Two thrusters of an underwater vehicle sit in openings in the hull's shoulders, where their bare ducts interrupt the painted skin. Design the piece that carries the skin's surface on over such a duct and comes out together with the thruster. The duct is 110 mm across at 4 mm from its inlet plane and tapers evenly to 105 mm at 45 mm; the round opening around it has a radius of 56.5 mm. Some 110° of the duct shows. The piece meets only flowing sea water and handling, and 400 are wanted a year.

Between duct and opening there is 1.5 mm, and the piece must slide out through it. I make it a shell 0.8 mm thick that follows the duct with 0.05 mm for adhesive. Its outer radius is then 55.85 mm, which leaves 0.65 mm to the opening. A printed wall can come out some 0.2 mm too thick and paint adds about 0.1 mm, so 0.35 mm remains for the opening's own error, and paint still has to stay thin. A wall of 1.2 mm would leave only 0.25 mm, and could jam even in a perfect opening.

The shell covers 110° and runs from 1 to 39 mm behind the inlet plane, short of both ends of the duct. Inside, it is straight for the first 3 mm and then tapers with the duct. The taper is too slight to set its place along the axis, as a slip of 1 mm changes the gap by only 0.06 mm; a gauge against the duct's mouth must hold its edge 1 mm behind the inlet plane until the adhesive has set. This gauge is still to be drawn.

Its load is slight, and the duct backs it almost everywhere. PA12 printed from powder gives this thin curved piece without a mould, and bends a little rather than cracking. It is smoothed before painting, because the raw surface would show beside the moulded skin.

The model, in CadQuery:

```python
"""Shoulder cover. Carries the hull's shoulder on over a duct, and comes out with the thruster."""

import cadquery as cq

DUCT_D = 110
DUCT_L = 45
THROAT_D = 101
DUCT_PART = -4
DUCT_TAIL_D = THROAT_D + 4
SHOULDER_T = 0.8  # leaves 0.65 to the opening, for the wall's spread, paint and the opening's own error
SHOULDER_Z = (-1, -39)
SHOULDER_ARC = 110

(start, end), wide = SHOULDER_Z, DUCT_D / 2 + 0.05
narrow = wide - (DUCT_D - DUCT_TAIL_D) / 2 * (DUCT_PART - end) / (DUCT_PART + DUCT_L)
inside = [(wide, start), (wide, DUCT_PART), (narrow, end)]
shell = (
    cq.Workplane("XZ")
    .polyline([*inside, *[(r + SHOULDER_T, z) for r, z in inside[::-1]]])
    .close()
    .revolve(SHOULDER_ARC, (0, 0, 0), (0, 1, 0))
)

result = shell
```
